Design the quilted panel that a sitter's back touches in a massage chair. Rollers work from behind, through the pad under it, with 7 kg on each side of the spine, so it must not dull them much. It should also let some air past the back.

Width is measured from the middle, height up the back.

- Pad beneath, leather-covered, from height 402 to 906 mm. Its foam is 14 mm high in the middle and rises evenly to 24 mm at ±138 mm, then steeply to 72 mm at ±232 mm. The leather adds 1.5 mm.
- Air cells are rooted at ±138 mm, from height 396 to 646 mm.
- A mesh panel starts at height 814 mm.
- Yearly need: 200.

Rollers must be felt through it, so I keep the panel thin: 3.5 mm in the seams and 7.5 mm on the ribs. Leather and foam are embossed together in a mould, which forms ribs and seams in one step.

The underside follows the pad's shallow V, so it can be glued down without pulling flat. It covers ±132 mm, which stops 6 mm short of the air cells and before the pad's steep flanks. In height it runs from 440 to 812 mm, 2 mm below the mesh.

The seams are 24 mm apart and fall at 42° from the middle to both sides. Each groove between ribs therefore runs out to an edge of the panel, and air can pass along it behind the sitter. The two halves mirror each other and meet in a chevron.

The part in CadQuery (millimetres):

```python
"""Back quilt."""

import math
import cadquery as cq

LEATHER = 1.5
RIB_PITCH, RIB_LOW, RIB_HIGH = 24, 3.5, 7.5  # quilting: stitch to stitch, thickness at a stitch and on a rib
BACK_PAD_U, BACK_PAD = (402, 906), [(-232, -40), (232, -40), (232, 72, 22), (138, 24, 60), (0, 14, 150), (-138, 24, 60), (-232, 72, 22)]
BACK_QUILT = (0, 132, 440, 812)
CHEVRON = 42
Z = cq.Vector(0, 0, 1)


def outline(corners, grow=0):
    """A flat closed wire through counterclockwise corners (x, y, radius), grown all round."""
    points = [cq.Vector(c[0], c[1], 0) for c in corners]
    edges, ends = [], []
    for k, corner in enumerate(corners):
        into, out = (points[k] - points[k - 1]).normalized(), (points[(k + 1) % len(points)] - points[k]).normalized()
        turn = math.atan2(into.cross(out).z, into.dot(out))
        tip = points[k] + (into + out).cross(Z) * (grow / (1 + into.dot(out)))
        radius = corner[2] + grow * math.copysign(1, turn) if corner[2:] else 0
        reach = radius * abs(math.tan(turn / 2))
        ends.append((tip - into * reach, tip + out * reach))
        if radius:
            edges.append(cq.Edge.makeTangentArc(ends[-1][0], into, ends[-1][1]))
    edges += [cq.Edge.makeLine(a[1], b[0]) for a, b in zip(ends, ends[1:] + ends[:1])]
    return cq.Wire.assembleEdges(edges)


def oblong(x0, x1, y0, y1):
    return [(x0, y0), (x1, y0), (x1, y1), (x0, y1)]


def points_round(corners, count):
    """Evenly spaced points on an outline, as complex numbers x + iy."""
    face = cq.Face.makeFromWires(outline(corners))
    return [complex(p.x, p.y) for p in face.outerWire().positions([k / count for k in range(count)])]


def section_height(section):
    """The height of a section's upper side, as a function of x; it levels off toward the ends."""
    reach = section[1][0] - 8
    tops = sorted((p.real, p.imag) for p in points_round(section, 600) if p.imag > 0 and abs(p.real) < reach + 6)

    def height(x):
        x = min(max(x, -reach), reach)
        return next(za + (zb - za) * (x - xa) / (xb - xa) for (xa, za), (xb, zb) in zip(tops, tops[1:]) if xa <= x < xb)

    return height


def ribbed(height, bounds, angle, stations):
    """The solid under quilting that lies at height(x, y): its stitch lines run at angle, and it fills the oblong bounds."""
    along = complex(math.cos(math.radians(angle)), math.sin(math.radians(angle)))
    rim = [p / along for p in points_round(oblong(*bounds), 80)]
    start, end = min(p.real for p in rim) - 12, max(p.real for p in rim) + 12
    lines = range(math.floor(min(p.imag for p in rim) / RIB_PITCH - 0.4), math.ceil(max(p.imag for p in rim) / RIB_PITCH + 0.4))
    sections = []
    for k in range(stations):

        def spot(line, lift):
            p = along * complex(start + (end - start) * k / (stations - 1), line * RIB_PITCH)
            return cq.Vector(p.real, p.imag, height(p.real, p.imag) + lift)

        edges = [
            cq.Edge.makeSpline([spot(n, RIB_LOW), spot(n + 0.5, RIB_HIGH), spot(n + 1, RIB_LOW)], parameters=[0, 1, 2])
            for n in lines
        ]
        first, last = edges[0].startPoint(), edges[-1].endPoint()
        foot = [last, cq.Vector(last.x, last.y, -60), cq.Vector(first.x, first.y, -60), first]
        sections.append(cq.Wire.assembleEdges(edges + [cq.Edge.makeLine(a, b) for a, b in zip(foot, foot[1:])]))

    x0, x1, y0, y1 = bounds
    block = cq.Workplane("XY").box(x1 - x0, y1 - y0, 300, centered=False).translate((x0, y0, 0))
    return cq.Workplane(obj=cq.Solid.makeLoft(sections)).intersect(block)


def chevrons(height, bounds, angle):
    return ribbed(height, bounds, angle, 9).mirror("YZ", union=True)


def back_pad_form(grow):
    y0, y1 = BACK_PAD_U
    return (
        cq.Workplane("XY")
        .add(outline(BACK_PAD, grow))
        .toPending()
        .extrude(-(y1 - y0 + 2 * grow))
        .rotate((0, 0, 0), (1, 0, 0), 90)
        .translate((0, y0 - grow, 0))
    )


def back_quilt_form():
    height = section_height(BACK_PAD)
    return chevrons(lambda x, y: height(min(x, BACK_QUILT[1] + 5)) + LEATHER, BACK_QUILT, -CHEVRON)


outside = back_quilt_form()
inside = back_pad_form(LEATHER)

result = outside.cut(inside)
```
